This is the metal part of a high-voltage output socket, two per instrument, 2,000 a year. It takes a sprung 4 mm plug pin, 19 long, and passes it pulses of up to 3 kV and, in a fault, about 260 A.

Datum is the foot of an insulating nose; forward is toward the plug. The nose is bored 5.1 for 15.7 forward, then 4.3 to its mouth at 23.5. The pin stops 4.5 ahead of the datum. The nose's 7.5 mm collar has to be trapped from behind. The moulded insulator round it has a 7.6 bore from the datum to 5 back, then 7.8, and ends 10.5 back. Assembly is from behind.

A ring terminal for M4 is fastened at the back with two 0.8 washers and a 5 mm lock nut. Plugs push with up to 40 N. Indoor air, wiped with ethanol nearby.

Round, conductive and threaded at one end: it is turned from free-cutting brass C360 and nickel plated against tarnish.

The front is 5 mm in diameter and 15.5 long, to enter the nose. The 4 mm bore leaves it a 0.5 wall. The pin runs 11 mm into the metal; the bore is 20 deep, so a longer pin doesn't strike the bottom. Its mouth is countersunk to guide the pin.

Behind is a 7.65 body, 12.5 long, whose shoulder traps the nose's collar. Knurled, it presses into the 7.6 bore over 4.5 mm, led in by a 0.5 chamfer. That grip alone resists the plug's 40 N, so push-out must be tested. It also has to keep the contact from turning while the lock nut is tightened, with about 1.2 Nm, or 310 N at the knurl; that must be tested too. The body ends 2 behind the insulator, and the washers clamp on brass instead of plastic.

The M4 stud is 13 long: 6.6 for washers and nut, and the rest for terminal and thread end.

The model, in FreeCAD:

```python
"""Socket contact. A rigid socket for a sprung 4 mm plug, knurled and pressed into the insulator from behind; an M4 stud takes its wire.

z = 0 is the back of the 7.65 body, 12.5 behind the datum at the nose's foot; +z points forward, toward the plug."""

import FreeCAD as App
import Part
from FreeCAD import Vector

NOSE_L = 23.5
CONTACT_D, CONTACT_L, CONTACT_STUD, PLUG_D, PLUG_DEPTH, RECESS = 7.65, 28, 13, 4, 20, 8  # shrouded 4 mm socket
SPIGOT_D = 5
SPIGOT_L = NOSE_L - RECESS

p = Part.makeCylinder(CONTACT_D / 2, CONTACT_L - SPIGOT_L)
p = p.fuse(Part.makeCylinder(4 / 2, CONTACT_STUD, Vector(0, 0, -CONTACT_STUD))).removeSplitter()
ends = [e for e in p.Edges
        if any(abs(e.CenterOfMass.z - z) < 1e-4 for z in (-CONTACT_STUD, CONTACT_L - SPIGOT_L))]
p = p.makeChamfer(0.5, ends)
p = p.fuse(Part.makeCylinder(SPIGOT_D / 2, CONTACT_L)).removeSplitter()

p = p.cut(Part.makeCylinder(PLUG_D / 2, PLUG_DEPTH, Vector(0, 0, CONTACT_L - PLUG_DEPTH)))
p = p.cut(Part.makeCone(PLUG_D / 2, PLUG_D / 2 + 0.2, 0.2, Vector(0, 0, CONTACT_L - 0.2)))
p = p.cut(Part.makeCone(0, PLUG_D / 2, 1.2, Vector(0, 0, CONTACT_L - PLUG_DEPTH - 1.2)))

result = p.removeSplitter()
Part.show(result)
```
